This part links the elbow to the hand of a small humanoid. It must survive falls on the hand.

Datum: centre of its top face; x fore and aft, y up, z outward from the body. The elbow's crossbar, 17 x 37 mm, lies on the top face and brings four 2 mm screws on an 8.5 mm square, which enter by 4 mm.

The hand ends in a flat tang centred at y -35.2, from z -12.5 to 13.8. It is 16.5 mm wide in x and 4 mm high at the outer end, growing to 4.6 mm at the inner. A neck, 4.2 mm thick in x, hangs below it as far out as z 9. Round the neck is a cuff, 14 mm wide in x, from z -11.2 to 9.8; its top lies at y -39.0 at the inner end and rises to -38.8 at the outer. The hand slides in from the body side, and two 2 mm screws at x ±6.3 enter the tang's outer end.

A round bumper is screwed on outside at y -9.5, with a 2 mm screw entering by 4 mm. The leg's leads pass 17 mm inward of the datum. A stalled elbow can press 13.5 N fore or aft at the fingertips, 75 mm below the top face. 2,000 a year.

The hand's screws should not carry a fall, so the lower end is a socket that encloses the tang with 1.45 mm walls. The socket tapers with the tang, leaving about 0.1 mm in height at the closed end. A slot in its floor lets the neck pass. The two screws through the 1.7 mm end wall only stop the hand sliding out.

The rest is a trough, open toward the body, 18 mm wide and 31 mm deep, with 1.7 mm walls and one cross rib. It stays within 15.5 mm inward, clear of the leg's leads. The side walls are cut down in the middle.

The top is about 4 mm thick, to give the elbow's screws their grip. With 13.5 N at 75 mm they see 1.0 N m, or about 60 N each.

PA6-GF30 is moulded with the gate at the wrist, so that knit lines in the socket form while the melt is hot. A slide forms the top face with its screw holes.

The part in CadQuery (millimetres):

```python
"""Forearm. A trough that is open toward the body: x fore and aft, y up from the top face, z outward."""

import math
import cadquery as cq

CLEAR = 2.4
PILOT = 1.6
BOSS_D = 4.4
SQUARE = [(x, y) for x in (-4.25, 4.25) for y in (-4.25, 4.25)]  # the elbow's screws, on a 12 mm circle
DRAFT = 1
LEAST_DRAFT = 0.6
FOREARM_L, FOREARM_W, FOREARM_OUT, FOREARM_WALL, FOREARM_TOP = 39, 18, 15.5, 1.7, 4.2
FOREARM_WAIST = [(-5, -15.5), (-13.5, -7), (-26, -7), (-34.5, -15.5)]  # up, outward
BUMPER_AT = (0, -9.5)
FOREARM_BOSSES = [(-7.6, -2.3), (7.6, -2.3)]
WRIST_R, WRIST_SCREW, WRIST_WALL = 3.8, 6.3, 1.45  # the forearm ends in a socket whose round edges take the hand's screws
PALM_T = 4.2


def lean(height, angle=DRAFT):
    return height * math.tan(math.radians(angle))


def oblong(x, y0, y1, radius, height):
    """A drafted block with round corners, from the open side outward; x is half its width."""
    sketch = cq.Sketch().rect(2 * x, y1 - y0).vertices().fillet(radius)
    return (
        cq.Workplane("XY", origin=(0, (y0 + y1) / 2, -FOREARM_OUT))
        .placeSketch(sketch)
        .extrude(height, taper=LEAST_DRAFT)
    )


WRIST_Y, TANG_END, NECK_END = WRIST_R - FOREARM_L, FOREARM_OUT - FOREARM_WALL, 9
WRIST_SCREWS = [(x, WRIST_Y) for x in (-WRIST_SCREW, WRIST_SCREW)]
FOREARM_RIM = [(1, -FOREARM_OUT), *FOREARM_WAIST, (-FOREARM_L - 1, -FOREARM_OUT)]


def wrist(radius, height):
    return oblong(WRIST_SCREW + radius, WRIST_Y - radius, WRIST_Y + radius, radius - 0.05, height)


def neck_slot():
    """The hand's neck passes it, in the socket's floor."""
    end, narrow = NECK_END + 0.3, PALM_T / 2 + 0.1
    wide = narrow + lean(end + FOREARM_OUT, LEAST_DRAFT)
    return (
        cq.Workplane("ZX", origin=(0, -FOREARM_L - 1, 0))
        .polyline([(-FOREARM_OUT, -wide), (end, -narrow), (end, narrow), (-FOREARM_OUT, wide)])
        .close()
        .extrude(WRIST_R + 1)
    )


half, spread = FOREARM_W / 2, lean(2 * FOREARM_OUT, LEAST_DRAFT)
inner = half - FOREARM_WALL + spread / 2

section = [
    (-FOREARM_OUT, -half - spread / 2),
    (FOREARM_OUT, spread / 2 - half),
    (FOREARM_OUT, half - spread / 2),
    (-FOREARM_OUT, half + spread / 2),
]
bosses = (
    cq.Workplane("XY", origin=(0, 0, -FOREARM_OUT))
    .pushPoints(FOREARM_BOSSES)
    .circle(BOSS_D / 2)
    .extrude(2 * FOREARM_OUT, taper=LEAST_DRAFT)
)
side = (
    cq.Workplane("YZ")
    .polyline([*FOREARM_RIM, (-FOREARM_L - 1, FOREARM_OUT), (1, FOREARM_OUT)])
    .close()
    .extrude(FOREARM_W, both=True)
)
forearm = (
    cq.Workplane("ZX")
    .polyline(section)
    .close()
    .extrude(WRIST_Y)
    .edges("|Y and >Z")
    .fillet(1)
    .union(wrist(WRIST_R, 2 * FOREARM_OUT))
    .union(bosses)
    .intersect(side)
)

for y0, y1 in ((-19, spread - FOREARM_TOP), (WRIST_Y + WRIST_R, -20.2)):  # a rib stays between the two rooms
    forearm = forearm.cut(oblong(inner, y0, y1, 1, FOREARM_OUT + TANG_END))
forearm = forearm.cut(wrist(WRIST_R - WRIST_WALL, FOREARM_OUT + TANG_END)).cut(neck_slot())

bumper_post = (
    cq.Workplane("YX", origin=(*BUMPER_AT, TANG_END))
    .circle(BOSS_D / 2)
    .extrude(6 - FOREARM_WALL, taper=DRAFT)
)
outside = cq.Workplane("XY", origin=(0, 0, FOREARM_OUT))
forearm = (
    forearm.union(bumper_post)
    .copyWorkplane(outside)
    .pushPoints(FOREARM_BOSSES)
    .circle(PILOT / 2)
    .cutBlind(-4)
    .copyWorkplane(outside)
    .pushPoints([BUMPER_AT])
    .circle(PILOT / 2)
    .cutBlind(-6)
    .copyWorkplane(outside)
    .pushPoints(WRIST_SCREWS)
    .circle(CLEAR / 2)
    .cutBlind(-FOREARM_WALL)
    .copyWorkplane(cq.Workplane("ZX"))
    .pushPoints(SQUARE)
    .circle(PILOT / 2)
    .cutBlind(-FOREARM_TOP - 0.5)
)

result = forearm
```
